A small robot rests at the rear on a steel ball, which springs up over steps in the floor. This part hangs under the base plate and guides the ball's slide. Depths are from the plate's underside, on the ball's vertical axis.

- Plate: 9 mm plywood, with a 13 mm hole on the axis and three 4.5 mm holes on a 29 mm circle, screwed from above.
- Slide: a round bar of 11.95 mm. A spring of 11 mm outside diameter sits above it and passes up through the plate.
- The ball's holder has a shoulder 20 mm across, 82 mm down at rest. It must be stopped after 4 mm of rise.
- Loads: 540 N upward at that stop in a hard set-down; 40 N sideways, 111 mm down, when the ball meets a step.
- Room: 21 mm from the axis to a guard in front and to the plate's edge behind.
- Five a year.

Everything here is round about one axis, so I turn it from aluminium 6061 bar. The stop fixes the length: 82 less 4 is 78 mm. One 12 mm bore runs right through and takes both the slide and the spring.

The tube is 20 mm outside, the same as the shoulder that strikes it. 540 N on that ring is about 3 MPa. Sideways, 40 N acts 105 mm below the flange, which makes 4.2 N m, or about 6 MPa in the tube.

A flange 40 mm across and 6 mm thick spreads the set-down load over the plywood, and just fits the room. Three M4 threads go through it on the 29 mm circle. Below them a 2 mm cone strengthens the corner between tube and flange, and the screw ends still pass beside it.

The model, in CadQuery:

```python
"""Support leg, upright: z runs up from the tube's lower end, and the flange's top, at z = 78, lies against the plate's underside."""

import cadquery as cq

PLY = 9
PLATE_TOP = 123
PLATE_UNDER = PLATE_TOP - PLY
CASTOR_H = 32
LEG_D, LEG_BORE, LEG_FLANGE, LEG_PCD = 20, 12, (40, 6), 29
SUPPORT_TRAVEL = 4  # the rear ball gives way to a bump, so that the wheels stay down; the nut on its slide sets it just to the floor
LEG_L = PLATE_UNDER - CASTOR_H - SUPPORT_TRAVEL


def leg_profile():
    r, (flange_d, flange_t) = LEG_D / 2, LEG_FLANGE
    under = LEG_L - flange_t
    return [(r - 0.5, 0), (r, 0.5), (r, under - 2), (r + 2, under), (flange_d / 2, under), (flange_d / 2, LEG_L - 0.5), (flange_d / 2 - 0.5, LEG_L)]


bore = LEG_BORE / 2
leg = (
    cq.Workplane("XZ")
    .polyline([(bore, 0), *leg_profile(), (bore, LEG_L)])
    .close()
    .revolve(360, (0, 0, 0), (0, 1, 0))
    .faces(">Z")
    .workplane(origin=(0, 0, LEG_L))
    .polarArray(LEG_PCD / 2, 0, 360, 3)
    .hole(4)
)

result = leg
```
